A round hip housing has key holes in its outer wall, through which screws on the far side are tightened. Once they are tight, the holes need a lid. Two per robot, 60 a year.

The housing is a cylinder of 56 mm radius about Y; the wall in question faces +X. Holes of 11 mm run along X at (y, z) = (0, ±26) and (−22.5, ±13). An M3 thread, 4.4 mm deep, sits at (0, 0). At y 15 the housing steps up to a collar; two further holes lie in that collar and stay open. A motor of 51.5 mm radius fills the inside from the collar's end down to y −16, and the leg's yoke sweeps past outside at 68 mm radius.

The lid comes off for service, must not turn on its one screw, and carries no load. Black suits the housing.

A curved lid with pegs inside is simple to print and awkward to mill, and nothing loads it. It is printed in PA12 powder and dyed black.

It follows the housing with 0.05 mm of play and is 2.95 mm thick, so its outside lies at 59 mm radius, 9 mm clear of the yoke. It spans y −36 to 14, which stops 1 mm short of the collar, and z ±36, which covers the four holes.

Two 10.5 mm pegs drop into the holes at y −22.5 and keep the lid from turning. They end at 52 mm radius, 0.5 mm outside the motor's, and lie 1.25 mm past its end. One countersunk M3 screw in the middle holds it.

The model, in build123d:

```python
"""Hip plug."""

import math
from dataclasses import dataclass
from build123d import *

ADD, CUT, KEEP = Mode.ADD, Mode.SUBTRACT, Mode.INTERSECT
X = Vector(1, 0, 0)
Y = Vector(0, 1, 0)
FAR = 200  # right through


def frame(origin, way, across=None):
    """A place whose Z points along way."""
    return Location(Plane(origin, x_dir=across, z_dir=way))


def polar(r, angle, centre=(0, 0)):
    return centre[0] + r * math.cos(math.radians(angle)), centre[1] + r * math.sin(math.radians(angle))


def circle_of(d, count, start=0):
    return [polar(d / 2, start + 360 * k / count) for k in range(count)]


CLEAR = {2.5: 2.9, 3: 3.4, 4: 4.5, 5: 5.5, 6: 6.6, 8: 9}
COUNTERBORE = {2.5: 5.2, 3: 6.2, 4: 7.5, 5: 9, 6: 11, 8: 14}
SLIP = 0.1
PROUD = 2
FLANGE_T = 5
SPIGOT = 2
TUBE_PAST = 1.6
SHIELD_T = 6
BOARD_T = 1.6
WAVE_GAP = 1
SOLENOID_ANGLE = 240


@dataclass(frozen=True)
class Drive:
    """A hollow joint unit. Its output face is z = 0 and looks along +Z."""
    name: str
    flange: float  # diameter, its screw circle and screw size
    circle: float
    bolt: float
    body: float  # diameters of housing and stator
    stator: float
    hub: float  # diameter of the output, its screw circle and screw size
    out_circle: float
    out_bolt: float
    race: float  # lengths of output bearing, gearing and stator, and what a brake adds
    gear: float
    motor: float
    brake: float
    board: float  # diameter
    mesh: float  # bore of the flexspline, or circle of the cycloidal ring's pins
    ratio: float
    rated: float  # N m and rpm at the output
    peak: float
    rpm: float
    throw: float = 0  # a cycloidal reducer's eccentricity, and the diameters of its ring pins and output studs
    pin: float = 0
    stud: float = 0

    @property
    def wave(self): return not self.throw
    @property
    def thread(self): return 6 if self.wave else 8  # how far screws go into the hardened output flange
    @property
    def web_z(self): return -self.thread - 1
    @property
    def mouth_z(self): return self.gear_z - SPIGOT
    @property
    def teeth_w(self): return round(self.mesh / 8) if self.wave else (self.gear - 3) / 2
    @property
    def cams(self): return [Rot(0, 0, 180 * k) * Pos(self.throw, 0, self.gear_z + 2 + k * (self.teeth_w + 0.5)) for k in (0, 1)]
    @property
    def stud_circle(self): return round(0.7 * self.mesh)
    @property
    def race_z(self): return -PROUD - self.race
    @property
    def gear_z(self): return self.race_z - self.gear
    @property
    def seat_z(self): return self.gear_z - FLANGE_T
    @property
    def motor_z(self): return self.seat_z - 2
    @property
    def shield_z(self): return self.motor_z - self.motor - 1
    @property
    def rear_z(self): return self.shield_z + WAVE_GAP
    @property
    def back_z(self): return self.shield_z - SHIELD_T
    @property
    def board_z(self): return self.back_z - self.brake - 3
    @property
    def end_z(self): return self.board_z - (7 if self.board == SMALL_BOARD else 8)
    @property
    def nose_z(self): return self.gear_z + 8 if self.wave else self.race_z - 4
    @property
    def tail_z(self): return self.board_z + 0.7
    @property
    def tube_z(self): return self.board_z - BOARD_T - TUBE_PAST
    @property
    def shield_lock(self): return frame((*polar(self.body / 2, 240), self.back_z + SHIELD_T / 2), (*polar(1, 240), 0))
    @property
    def tie(self): return 25 if self.seat_z < -30 else 20
    @property
    def mounts(self): return circle_of(self.circle, 6, 30)
    @property
    def ties(self): return circle_of(self.circle, 2)
    @property
    def outputs(self): return circle_of(self.out_circle, 6, 30)
    @property
    def dowel(self): return polar(self.out_circle / 2, 60)
    @property
    def posts(self): return circle_of(self.board - 7, 3, 60)
    @property
    def brake_at(self): return Pos(0, 0, self.back_z) * Rot(0, 0, SOLENOID_ANGLE) * Rot(180, 0, 0)
    @property
    def phases(self): return polar(min(self.board / 2 - 3.5, self.stator / 2 - 6), PHASE_ANGLE)
    @property
    def phase_pad(self): return polar(18.4 if self.board == SMALL_BOARD else 29.5, PHASE_ANGLE)
    @property
    def brake_lead(self): return polar(self.board / 2 - 3.5, -42)
    @property
    def plug(self): return (6.2, 10, 5.4) if self.board == SMALL_BOARD else (7, 14, 6.4)  # a set of three: length, width, height
    @property
    def plug_z(self): return self.board_z - BOARD_T - (4.3 if self.board == SMALL_BOARD else 4.8)
    @property
    def inner_plug_y(self): return 5.3 if self.board == SMALL_BOARD else 0
    @property
    def outer_plugs(self): return [(21.5, -5.3)] if self.board == SMALL_BOARD else [(33, -7.3), (33, 7.3)]  # their mouths


SMALL_BOARD, LARGE_BOARD, PHASE_ANGLE = 50, 74, 120
P125 = Drive("P125", 125, 114, 5, 103, 98, 94, 52, 6, 10, 17, 26, 0, LARGE_BOARD, 94, -25, 100, 300, 120, 1.2, 5, 10)
HIP_CUP_R = 56


def closed(bends):
    """A face from arcs (three points) and sharp corners (one point), with lines between them."""
    edges = []
    for bend, after in zip(bends, bends[1:] + bends[:1]):
        if len(bend) == 3:
            edges.append(Edge.make_three_point_arc(*bend))
        if (after[0] - bend[-1]).length > 1e-6:
            edges.append(Edge.make_line(bend[-1], after[0]))
    return Face(Wire(edges))


def outline(corners):
    """A polygon of corners (u, v) or (u, v, radius)."""
    points, bends = [Vector(c[0], c[1]) for c in corners], []
    for k, (p, corner) in enumerate(zip(points, corners)):
        r = corner[2] if len(corner) > 2 else 0
        a, b = (points[k - 1] - p).normalized(), (points[(k + 1) % len(points)] - p).normalized()
        half = math.radians(a.get_angle(b)) / 2
        bends.append([p + a * (r / math.tan(half)), p + (a + b).normalized() * (r / math.sin(half) - r), p + b * (r / math.tan(half))] if r else [p])
    return closed(bends)


def disc(d, u=0, v=0):
    return Face(Wire.make_circle(d / 2, Plane((u, v, 0))))


def oblong(u0, u1, v0, v1, r=0):
    return outline([(u0, v0, r), (u1, v0, r), (u1, v1, r), (u0, v1, r)])


def across(axis, level):
    """The sketch plane square to an axis: (y, z) across X, (x, z) across Y, (x, y) across Z."""
    return Plane.YZ.offset(level) if axis == X else Plane.XZ.offset(-level) if axis == Y else Plane.XY.offset(level)


def pad(axis, start, end, sketch, mode=ADD):
    """Extrudes one sketch or several along an axis, from one level to another."""
    sketches = sketch if isinstance(sketch, list) else [sketch]
    return extrude([across(axis, start) * s for s in sketches], amount=abs(end - start), dir=axis * math.copysign(1, end - start), mode=mode)


def pocket(axis, start, end, sketch):
    return pad(axis, start, end, sketch, CUT)


def countersunk(places, size, grip):
    with Locations(*places):
        CounterSinkHole(CLEAR[size] / 2, 1.12 * size, grip, 90)  # ISO 10642


HIP_PLUG_T = 3
d = P125
cup_r = HIP_CUP_R
sketch = oblong(-36, 14, -36, 36, 12)
thick = HIP_PLUG_T
key_holes = P125.outputs[2:4]

with BuildPart() as cup:
    pad(Y, -FAR, FAR, disc(2 * cup_r + SLIP))
    pocket(X, math.sqrt(cup_r ** 2 - (d.out_circle / 2) ** 2) - 6, FAR, [disc(COUNTERBORE[d.out_bolt] - 0.5, *p) for p in key_holes])
    pad(Y, -FAR, FAR, disc(d.body + 1))
with BuildPart() as plug:
    pad(Y, -FAR, FAR, disc(2 * (cup_r + thick)))
    pad(X, 0, FAR, sketch, KEEP)
    add(cup.part, mode=CUT)
    countersunk([frame((cup_r + thick, 0, 0), X)], 3, thick + 1)

result = plug.part
```
